Carrying a camera head from one side, this piece turns in a 32.6 well whose floor is at 16.5 above the foot's underside; x runs from the pan axis along the tilt axis, which is 38.9 high. From below a 29.4 hub bears at 17.7, with M1.6 screws reaching 1.6 in at radius 12.9 (90°, 202°, 338°), over it lies a board with parts up to 20.2, and two 1.0 cables and one of 0.7 must reach the tilt axis; the head's 19 mm boss ends at x = 10.25, its corners sweep 15.8. The tilt bearings' tube has an 8.58 spigot from x = 11.6 to 13.8, a 16.2 sensor board stands at x = 14.0, a 40° stop lug out to radius 8.7 reaches x = 12.4 and needs 90° each way, and the head, out to x = −14.5, takes 10 N anywhere; 100,000 a year. The hub also has a 1.4 peg, 1.2 high, at the screws' radius and 165°. Three microphones, 7 behind the tilt axis at x = −6.5, 0 and 6.5, listen up through the turntable's top, which squeezes their soft boots from 20.5 to 20.2; a 0.3 grille covers them, and a light bar 20.6 × 1.1 shows in front at 19.8. Two M1.6 screws at radius 6, on a line 10° off level, hold the sensor board, and a pressed cap, 17.25 across its skirt and 17.5 across its face, closes the drum.

Turntable, arm and drum are one A380 die casting, so no joint can tilt the head. Seats, threads, the stop's track and the recesses for grille and cap are machined afterwards; the arm's cover recess and the drum's motor recess stay as cast.

The turntable is 31.6 across, 0.5 clear of the well. Its top at 21.6 leaves 1.5 under the sweeping head. A 29.6 bore centres the hub against lugs that hold the threads.

The arm is 11.8 wide, with a channel 6 wide for the cables under a cover recess. A push at the head's far top edge bends it there by up to 10 × 40 = 400 N·mm. The two legs beside the channel, each about 2.9 × 4, carry this alone at 26 MPa.

The drum, 19 across like the boss, starts at x = 10.5 and leaves a 0.25 gap. A web 2.0 thick holds the bearing tube in an 8.6 seat. The sensor board stands behind it in a chamber. A milled track, 1.5 wide and 220° long, gives the 40° lug its 180° of travel.

The part in CadQuery (millimetres):

```python
"""Yoke."""

import math
import cadquery as cq

TILT_Z = 38.9  # the tilt axis crosses the pan axis at this height
TILT_TRAVEL = 90
DRAFT = 2  # on cored faces
LEAD = 0.3  # lead-in chamfer
EDGE = 0.15  # edge break
SEAM = 0.1  # gap round an inset cover or a cast pilot
THREAD = 1.6
TAP_DRILL = 1.25
TAP_RUN = 0.55  # thread past a screw's tip, and drilled hole past the thread
POST_D = 3.6  # screw bosses, at their tips
PEG_HIGH = 1.2
PEG_HOLE = 1.6
PAN_BEARING = (4, 8, 2)
BEARING_SPAN = 4.2  # between the ball rows of a joint
HALL_GAP = 4
HALL_LIFT = 0.2
HALL_SCREW_R = 6
HALL_SCREW_ANGLE = 10
HUB_D = 29.6
HUB_Z = (16.3, 17.7)
HUB_SCREW_R, HUB_SCREW_ANGLES, HUB_PEG_ANGLE = 12.9, (90, 202, 338), 165
TILT_TUBE_X = 7.6
TUBE_SEAT_D = 8.6
WEB_X, CHAMBER_D, RECESS_D = (11.6, 13.6), 16.7, 15.2
TRACK_R, TRACK_W, TRACK_X = 8.1, 1.5, 12.6  # the tilt stop's track in the drum: middle, width and floor
TILT_LUG_HALF = 20
TABLE_D, TABLE_TOP = 31.6, 21.6
SKIRT_Z, SKIRT_BORE, CEILING_Z, CEILING_STEP_Y = 16.8, 29.2, 20.5, 1.2
ARM_X, ARM_W, ARM_FOOT_R, ARM_BLEND_R = 10.5, 11.8, 2, 1.3
DRUM_D, DRUM_X, CAP_D, CAP_T = 19, 17.3, 17.5, 0.6
CAP_SEAT_D = 17.2
CAP_SKIRT = 1.2
ARM_COVER_W, ARM_COVER_Z, ARM_COVER_T, ARM_COVER_R = 10.2, (21.8, 29.2), 0.5, 0.8
CHANNEL_W, CHANNEL_X, CHANNEL_Z, WEB_SLOT_Z = 6, 14.3, (23, 28.2), 33.7  # the cable way up the arm
ARM_PORT, ARM_PORT_X, ARM_PORT_CHAMFER = (2.5, 4), 12.9, 0.5  # from the turntable into the arm
LIGHT_Z, LIGHT_CHORD, LIGHT_HIGH = 19.8, 20.6, 1.1
GRILLE_R, GRILLE_X, GRILLE_Y, GRILLE_T = 14.9, 9.8, 2.0, 0.3
GRILLE_CORNER = 0.9  # the thinnest tool that reaches its recess past the drum is 2 across
MICS = [(-6.5, 7), (0, 7), (6.5, 7)]
MIC_PORT_D = 2
REAR_CEILING_Z = CEILING_Z - GRILLE_T
CAP_SEAT_DEEP = CAP_T + CAP_SKIRT + SEAM
TUBE_LONG = BEARING_SPAN + PAN_BEARING[2]
TILT_TUBE = (TILT_TUBE_X, TILT_TUBE_X + TUBE_LONG)
TILT_HALL_X = TILT_TUBE[1] + HALL_LIFT


def polar(radius, angle):
    return radius * math.cos(math.radians(angle)), radius * math.sin(math.radians(angle))


def lean(depth, angle=DRAFT):
    return depth * math.tan(math.radians(angle))


def level(z):
    return cq.Workplane("XY", origin=(0, 0, z))


def drum_plane(x, z=TILT_Z):
    """Square to the tilt axis, facing right."""
    return cq.Workplane("YZ", origin=(x, 0, z))


def rounded(width, height, radius):
    return cq.Sketch().rect(width, height).vertices().fillet(radius)


def stop_arc(half):
    """The tilt stop's track or lug, half degrees to each side of the top; their round ends bed in each other."""
    inner, outer = TRACK_R - TRACK_W / 2, TRACK_R + TRACK_W / 2
    start, end = 90 - half, 90 + half

    def tip(angle, outward):
        (x, y), (dx, dy) = polar(TRACK_R, angle), polar(TRACK_W / 2, outward)
        return x + dx, y + dy

    return (
        drum_plane(ARM_X)
        .moveTo(*polar(outer, start))
        .threePointArc(polar(outer, 90), polar(outer, end))
        .threePointArc(tip(end, end + 90), polar(inner, end))
        .threePointArc(polar(inner, 90), polar(inner, start))
        .threePointArc(tip(start, start - 90), polar(outer, start))
        .close()
    )


def thread_depths(engaged):
    """How deep a blind hole is tapped and drilled for a screw that goes in this far."""
    return engaged + TAP_RUN, engaged + 2 * TAP_RUN


HALL_SCREWS = [polar(HALL_SCREW_R, HALL_SCREW_ANGLE + turn) for turn in (0, 180)]
HUB_SCREWS = [polar(HUB_SCREW_R, angle) for angle in HUB_SCREW_ANGLES]
HUB_PEG = polar(HUB_SCREW_R, HUB_PEG_ANGLE)
MIDDLE = 3
HUB_ENGAGED = MIDDLE - (HUB_Z[1] - HUB_Z[0])


def grille_outline(more=0):
    return (
        cq.Sketch()
        .circle(GRILLE_R + more)
        .push([(GRILLE_X + more - TABLE_D / 2, GRILLE_Y - more + TABLE_D / 2)])
        .rect(TABLE_D, TABLE_D, mode="i")
        .reset()
        .vertices()
        .fillet(GRILLE_CORNER + more)
    )


def port_more(z):
    """How much the draft widens the arm port to each side at this height."""
    return -lean(z - CEILING_Z - ARM_PORT_CHAMFER)


def port_flare(z, flare=0):
    """The arm port's half toward the pan axis at this height; flare widens it that way."""
    more = port_more(z)
    left, side, radius = -ARM_PORT[0] / 2 - flare - more, ARM_PORT[1] / 2 + more, ARM_COVER_R + more
    bend = radius * (1 - math.sqrt(0.5))
    return (
        cq.Workplane("XY", origin=(ARM_PORT_X, 0, z))
        .moveTo(0, -side)
        .lineTo(0, side)
        .lineTo(left + radius, side)
        .threePointArc((left + bend, side - bend), (left, side - radius))
        .lineTo(left, radius - side)
        .threePointArc((left + bend, bend - side), (left + radius, -side))
        .close()
        .val()
    )


def yoke_skin():
    """Turntable, arm and drum as one blended body."""
    arm_top = TILT_Z - DRUM_D / 4
    arm = (
        cq.Workplane("YZ", origin=(ARM_X, 0, 0))
        .polyline([
            (-TABLE_D / 2, SKIRT_Z),
            (TABLE_D / 2, SKIRT_Z),
            (TABLE_D / 2, TABLE_TOP),
            (ARM_W / 2, TABLE_TOP),
            (ARM_W / 2, arm_top),
            (-ARM_W / 2, arm_top),
            (-ARM_W / 2, TABLE_TOP),
            (-TABLE_D / 2, TABLE_TOP),
        ])
        .close()
        .extrude(DRUM_X - ARM_X)
        .edges("|X")
        .edges(cq.selectors.BoxSelector(
            (ARM_X, -ARM_W / 2 - 1, TABLE_TOP - 1), (DRUM_X, ARM_W / 2 + 1, TABLE_TOP + 1)
        ))
        .fillet(ARM_FOOT_R)
    )
    table = level(SKIRT_Z).box(TABLE_D + 1, TABLE_D + 1, TABLE_TOP - SKIRT_Z, centered=(True, True, False))
    around = (
        cq.Workplane(cq.Plane(origin=(0, 0, SKIRT_Z), xDir=(-1, 0, 0), normal=(0, 0, 1)))
        .circle(TABLE_D / 2)
        .extrude(TILT_Z)
    )
    drum = (
        cq.Workplane(cq.Plane(origin=(ARM_X, 0, TILT_Z), xDir=(0, 0, 1), normal=(1, 0, 0)))
        .circle(DRUM_D / 2)
        .extrude(DRUM_X - ARM_X)
    )

    def on_drum(edge):
        p = edge.positionAt(0.5)
        return (
            math.isclose(math.hypot(p.y, p.z - TILT_Z), DRUM_D / 2, abs_tol=0.01)
            and ARM_X + EDGE < p.x < DRUM_X - EDGE
            and p.z < TILT_Z
        )

    return arm.union(table).intersect(around).union(drum).edges().filter(on_drum).fillet(ARM_BLEND_R)


ledge = HUB_Z[1]

# the room under the turntable's top
room = level(SKIRT_Z).circle(SKIRT_BORE / 2).extrude(CEILING_Z - SKIRT_Z, taper=1.5)
room = room.cut(
    cq.Workplane("XY", origin=(0, CEILING_STEP_Y, REAR_CEILING_Z))
    .box(TABLE_D, TABLE_D, GRILLE_T, centered=(True, False, False))
)
# lugs for the hub
lug_more = 2 * lean(CEILING_Z - ledge, 1.5)
lug = (
    level(ledge)
    .slot2D(2 * POST_D, POST_D)
    .workplane(offset=CEILING_Z - ledge)
    .slot2D(2 * POST_D + lug_more, POST_D + lug_more)
    .loft()
    .translate((HUB_SCREW_R + POST_D / 2, 0, 0))
)
for angle in (*HUB_SCREW_ANGLES, HUB_PEG_ANGLE):
    room = room.cut(lug.rotate((0, 0, 0), (0, 0, 1), angle))
yoke = yoke_skin().cut(room)

# window of the light bar
yoke = yoke.cut(
    cq.Workplane("XZ", origin=(0, -SKIRT_BORE / 3.2, LIGHT_Z))
    .slot2D(LIGHT_CHORD + 2 * SEAM, LIGHT_HIGH + 2 * SEAM)
    .extrude(TABLE_D)
)

# the cable way: up out of the turntable, along the arm under its cover, and through the drum's web
yoke = yoke.cut(
    drum_plane(ARM_X, sum(ARM_COVER_Z) / 2)
    .placeSketch(rounded(ARM_COVER_W + 2 * SEAM, ARM_COVER_Z[1] - ARM_COVER_Z[0] + 2 * SEAM, ARM_COVER_R + SEAM))
    .extrude(ARM_COVER_T)
)
channel_middle = sum(CHANNEL_Z) / 2
channel = (
    drum_plane(ARM_X, channel_middle)
    .placeSketch(rounded(CHANNEL_W, CHANNEL_Z[1] - CHANNEL_Z[0], ARM_COVER_R))
    .extrude(CHANNEL_X - ARM_X, taper=DRAFT)
)
web_slot = (
    drum_plane(ARM_X, (channel_middle + WEB_SLOT_Z) / 2)
    .placeSketch(rounded(HALL_GAP, WEB_SLOT_Z - channel_middle, ARM_COVER_R))
    .extrude(CHANNEL_X - ARM_X, taper=DRAFT)
)
more = port_more(REAR_CEILING_Z)
port = (
    cq.Workplane("XY", origin=(ARM_PORT_X, 0, REAR_CEILING_Z))
    .placeSketch(rounded(ARM_PORT[0] + 2 * more, ARM_PORT[1] + 2 * more, ARM_COVER_R + more))
    .extrude(CHANNEL_Z[0] + LEAD - REAR_CEILING_Z, taper=DRAFT)
)
flare = cq.Solid.makeLoft(
    [port_flare(REAR_CEILING_Z, ARM_PORT_CHAMFER + GRILLE_T), port_flare(CEILING_Z + ARM_PORT_CHAMFER)],
    True,
)
yoke = yoke.cut(channel).cut(web_slot).cut(port).cut(cq.Workplane(obj=flare))

# the drum: motor recess toward the head, Hall chamber under the cap
yoke = yoke.cut(drum_plane(ARM_X).circle(RECESS_D / 2).extrude(WEB_X[0] - ARM_X))
chamber = cq.Solid.makeCone(
    CHAMBER_D / 2 - lean(DRUM_X - WEB_X[1]),
    CHAMBER_D / 2,
    DRUM_X - WEB_X[1],
    cq.Vector(WEB_X[1], 0, TILT_Z),
    cq.Vector(1, 0, 0),
)
post_high = TILT_HALL_X - WEB_X[1]
posts = (
    drum_plane(WEB_X[1])
    .pushPoints(HALL_SCREWS)
    .circle((POST_D - 0.6) / 2 + lean(post_high, 1.5))
    .extrude(post_high, taper=1.5)
)
yoke = (
    yoke.cut(cq.Workplane(obj=chamber))
    .union(posts)
    .cut(drum_plane(WEB_X[0]).circle(TUBE_SEAT_D / 2).extrude(WEB_X[1] - WEB_X[0]))
)

yoke = yoke.cut(level(TABLE_TOP - GRILLE_T).placeSketch(grille_outline(SEAM)).extrude(GRILLE_T))
yoke = yoke.cut(stop_arc(TILT_TRAVEL + TILT_LUG_HALF).extrude(TRACK_X - ARM_X))
yoke = yoke.cut(drum_plane(DRUM_X).circle(CAP_D / 2 + SEAM).extrude(-CAP_T))
yoke = yoke.cut(drum_plane(DRUM_X).circle(CAP_SEAT_D / 2).extrude(-CAP_SEAT_DEEP))
yoke = yoke.cut(
    drum_plane(WEB_X[0]).pushPoints(HALL_SCREWS).circle(THREAD / 2).extrude(TILT_HALL_X - WEB_X[0])
)
yoke = yoke.cut(
    cq.Workplane("XZ")
    .polyline([
        (0, SKIRT_Z),
        (HUB_D / 2 + EDGE, SKIRT_Z),
        (HUB_D / 2, SKIRT_Z + EDGE),
        (HUB_D / 2, ledge),
        (0, ledge),
    ])
    .close()
    .revolve(360, (0, 0, 0), (0, 1, 0))
)
tapped, drilled = thread_depths(HUB_ENGAGED)
yoke = yoke.cut(level(ledge).pushPoints(HUB_SCREWS).circle(THREAD / 2).extrude(tapped))
yoke = yoke.cut(level(ledge).pushPoints(HUB_SCREWS).circle(TAP_DRILL / 2).extrude(drilled))
yoke = yoke.cut(level(ledge).pushPoints([HUB_PEG]).circle(PEG_HOLE / 2).extrude(PEG_HIGH + TAP_RUN))
yoke = yoke.cut(
    level(REAR_CEILING_Z).pushPoints(MICS).circle(MIC_PORT_D / 2).extrude(TABLE_TOP - REAR_CEILING_Z)
)

result = yoke
```
